- Column section under an electron gun: a pumped stage below, beam alignment coils in air above.
- Datum: lower joint face on the beam's axis; angles anticlockwise from the right, seen from above; mm.
- Below: 50.00 recess 2.5 deep, face ring, M6 threads on a 128 circle from 25°, every 90°.
- Above, at 50: 49.97 spigot 2 long; M6 screws enter by 7 on that circle, from 58°.
- Vacuum tube from the gun: 7.94 across, ending at height 23, sealed by an 8 × 1.5 ring.
- Coils round it: 41 across, 15 high, top at 47.5; leads circle at radius 25.
- Ports, M20 × 1, seating 70 from the axis: aperture strip at -8°, height 17, reaching 11 past the axis; coil socket at 132°, height 34.
- Pump pipe: 31.75 across, 90°, height 28, ending 51 from the axis.
- Leak from the stage below: at most 0.1 L/s.
- Room: 154.9 diameter. 60 a year.

Vacuum and air share this section, so a floor between them shapes it. The body, 154 across and 50 high, is turned from 304L, which is non-magnetic and welds to the pump pipe; ports are milled and seats ground.

The beam leaves through a hole 2 across and 8 long. It passes about 11.6 × 0.0314 × 0.23 = 0.08 L/s. Above it a 12 mm hole for the aperture strip and a 14 mm hole to the pump cross the beam and form the pumped stage. The strip's hole runs 14 past the axis, 3 beyond its tip.

The floor's top is at 32.5. The gun's tube passes through its 8 mm bore, where a groove holds the ring. The coils' room above is 56 wide for the leads, but narrows to 46 at the top: the coils still pass, and the 50 recess keeps its wall to centre the next section.

The 25 mm pump bore stops 34 from the axis, which leaves 6 of steel beside the coils' air.

The model, in OpenSCAD:

```openscad
// Aperture block. The second pumping stage; the gun's liner passes through the floor under the alignment coils and ends just below it.

$fn = 96;
eps = 0.1;

// M6 cap screws
BOLT_M = 6;
BOLT_LENGTH = 45;
BOLT_GRIP = 38;
BOLT_SINK = 12;
CLEARANCE = 6.6;
CAP_HEAD = 10;
UNDER_TIP = 3.5;  // a blind tapped hole is so much deeper than its screw

STUB_SEAL = 24;
RUN = 0.03;
LEAD_IN = 0.5;

SHIELD_SPLIT = -8;
CONDENSER_Z = [1225, 1330];
CONDENSER_H = 55;
APERTURE_BLOCK_Z = CONDENSER_Z[0] + CONDENSER_H;
SECTION_D = 154;
SECTION_CIRCLE = 128;
SPIGOT_D = 50;
BEAM_BORE = 8;
APERTURE_BLOCK_START = 25;  // first screw of each circle, in degrees
CONDENSER_START = 58;
ALIGNMENT_ROOM = 56;
RECESS_DEPTH = 2.5;
COIL_FLOOR = [27.5, 32.5];
FLOOR_SEAL = (COIL_FLOOR[0] + COIL_FLOOR[1]) / 2;
STUB_SEAT = 70;
STUB_FACE = 98;
STUB_THREAD = 20;
STUB_DEPTH = 13;

// azimuth and height of the side ports
APERTURE = [SHIELD_SPLIT, 1297];  // beam monitor aperture
COIL_PORT = [132, 1314];          // leads of the alignment coils
ION_PIPE = [90, 1308];
ION_PIPE_D = 31.75;
ION_PIPE_START = 51;

top = CONDENSER_Z[1] - APERTURE_BLOCK_Z;

// Places children on the beam, their z axis pointing out along the port and their y axis up.
module side_port(port)
    translate([0, 0, port[1] - APERTURE_BLOCK_Z])
        rotate([0, 0, port[0]])
            rotate([90, 0, 90])
                children();

module circle_of(d, count, start)
    for (k = [0 : count - 1])
        rotate([0, 0, start + 360 * k / count])
            translate([d / 2, 0, 0])
                children();

// A cylinder over span along z.
module bore(d, span)
    translate([0, 0, span[0]])
        cylinder(d = d, h = span[1] - span[0]);

// A stepped round from z = start: each step is [diameter, to z].
module turned(start, steps)
    rotate_extrude()
        polygon([
            [0, start],
            for (i = [0 : len(steps) - 1])
                each [
                    [steps[i][0] / 2, i == 0 ? start : steps[i - 1][1]],
                    [steps[i][0] / 2, steps[i][1]]
                ],
            [0, steps[len(steps) - 1][1]]
        ]);

// A face groove for a ring of bore d and 1.5 cord, under the shoulder of a screwed stub.
module shoulder_groove(d)
    rotate_extrude()
        translate([d / 2 - 0.25, -1.15])
            square([2, 1.15 + eps]);

// The groove in a bore for a shaft's O-ring of 1.5 cord.
module shaft_groove(d)
    bore(d + 2.4, [-1, 1]);

// In the top of a section: it centres the spigot of the next one.
module recess(z)
    rotate_extrude()
        polygon([
            [0, z - RECESS_DEPTH],
            [SPIGOT_D / 2, z - RECESS_DEPTH],
            [SPIGOT_D / 2, z - LEAD_IN],
            [SPIGOT_D / 2 + LEAD_IN, z],
            [SPIGOT_D / 2 + LEAD_IN, z + eps],
            [0, z + eps]
        ]);

// Spot face, M20 x 1 thread and passage so far past the beam, for a port stub.
module stub_seat(passage, past = 0) {
    turned(-past, [
        [passage, STUB_SEAT - STUB_DEPTH],
        [STUB_THREAD, STUB_SEAT],
        [31, STUB_FACE]
    ]);
    translate([0, 0, STUB_SEAT])
        shoulder_groove(STUB_SEAL);
}

// Spot face and thread for a coil socket, and the way of its leads into the coils' room.
module socket_seat() {
    floor_z = STUB_SEAT - STUB_DEPTH;
    turned(floor_z, [[STUB_THREAD, STUB_SEAT], [29, STUB_FACE]]);
    translate([0, 4, 0])
        bore(10, [26, floor_z + eps]);
}

module ion_pipe_seat() {
    turned(34, [[25, ION_PIPE_START], [ION_PIPE_D, 90]]);
    translate([0, -8.5, 0])
        bore(14, [-9, ION_PIPE_START + eps]);
}

difference() {
    turned(-2, [[SPIGOT_D - RUN, 0], [SECTION_D, top]], $fn = 192);

    // beam bore and room for the alignment coils
    turned(-2 - eps, [
        [2, 6],
        [BEAM_BORE, COIL_FLOOR[1]],
        [ALIGNMENT_ROOM, top - 5],
        [SPIGOT_D - 4, top + eps]
    ]);
    translate([0, 0, FLOOR_SEAL])
        shaft_groove(BEAM_BORE);
    recess(top);

    side_port(APERTURE) stub_seat(12, 14);
    side_port(COIL_PORT) socket_seat();
    side_port(ION_PIPE) ion_pipe_seat();

    // clearance holes and counterbores for the block's own screws
    circle_of(SECTION_CIRCLE, 4, APERTURE_BLOCK_START) {
        bore(CLEARANCE, [-eps, BOLT_GRIP + eps]);
        bore(CAP_HEAD + 1, [BOLT_GRIP, BOLT_GRIP + BOLT_SINK + eps]);
    }

    // tapped holes for the screws of the condenser above
    circle_of(SECTION_CIRCLE, 4, CONDENSER_START)
        bore(BOLT_M, [top + BOLT_GRIP - BOLT_LENGTH - UNDER_TIP, top + eps]);
}
```
